- Purpose: keep a battery cell sealed for life, yet open once, upwards, if fault gas builds up inside.
- Opening pressure: 0.5 to 0.9 MPa. No piece of the part may fly into the gas duct above.
- Seat: a recess in the underside of a 3003 aluminium lid, 43 x 19 mm with fully rounded ends and 0.3 mm deep. From the same centre, a round-ended opening of 38 x 14 mm leads up through the lid. The part is fitted from below, and its joint must be gas-tight.
- Above: only a thin adhesive film, 2 mm over the recess's ceiling, which the gas blows off.
- Below: free space for 10 mm; electrolyte, a sodium salt in carbonates, can splash the part.
- Temperature: -40 to 70 °C.
- Quantity: 1,000,000 a year, one per cell.

The opening pressure hangs on one dimension, the metal left under a score. The disc is blanked from 0.5 mm 1050 aluminium and a ribbed punch coins the score 0.435 mm deep, leaving 0.065 mm. Coining hardens that metal, so the disc is annealed and then struck lightly to size.

The score follows the opening, 1 mm inside its edge, and outlines a flap about 11.3 mm wide. At a shear strength of 65 MPa the straight sides tear at 2 × 65 × 0.065/11.3 = 0.75 MPa. An error of 0.01 mm moves this to 0.63 or 0.86 MPa, so the score must be held that closely. Bulging should lower the figure somewhat; burst tests must show how much.

One straight side is left unscored for 10 mm. It hinges the flap and keeps it from flying into the duct.

The outline, 42.6 x 18.6 mm, drops into the recess with 0.2 mm a side. It laps the lid by 2.3 mm all round, flat and unscored, for a laser weld.

The part in CadQuery (millimetres):

```python
"""Burst disc."""

import math

import cadquery as cq

VENT_L, VENT_W = 44, 20
VENT_INSET = 0.5
VENT_LAND = 2.5
SEAT_L, SEAT_W = VENT_L - 2 * VENT_INSET, VENT_W - 2 * VENT_INSET
MOUTH_L, MOUTH_W = SEAT_L - 2 * VENT_LAND, SEAT_W - 2 * VENT_LAND
DISC_L, DISC_W, DISC_T = SEAT_L - 0.4, SEAT_W - 0.4, 0.5
SCORE_INSET, SCORE_W, SCORE_LEFT, HINGE_L = 1, 0.7, 0.065, 10  # coined within 0.01, it tears at 0.5 to 0.9 MPa; the case holds 1.2


def score_outline(z, inset):
    """Outline of the score at height z, drawn in by inset on all sides."""
    c = (MOUTH_L - MOUTH_W) / 2
    ro = MOUTH_W / 2 - SCORE_INSET - inset
    ri = MOUTH_W / 2 - SCORE_INSET - SCORE_W + inset
    h = HINGE_L / 2 + inset  # retains the flap
    return (
        cq.Workplane("XY", origin=(0, 0, z))
        .moveTo(h, ro)
        .lineTo(c, ro)
        .threePointArc((c + ro, 0), (c, -ro))
        .lineTo(-c, -ro)
        .threePointArc((-c - ro, 0), (-c, ro))
        .lineTo(-h, ro)
        .lineTo(-h, ri)
        .lineTo(-c, ri)
        .threePointArc((-c - ri, 0), (-c, -ri))
        .lineTo(c, -ri)
        .threePointArc((c + ri, 0), (c, ri))
        .lineTo(h, ri)
        .close()
        .val()
    )


score_taper = (DISC_T - SCORE_LEFT) * math.tan(math.radians(30))
score = cq.Solid.makeLoft(
    [score_outline(DISC_T, 0), score_outline(SCORE_LEFT, score_taper)], True
)

disc = cq.Workplane("XY").slot2D(DISC_L, DISC_W).extrude(DISC_T).cut(cq.Workplane(obj=score))

result = disc
```
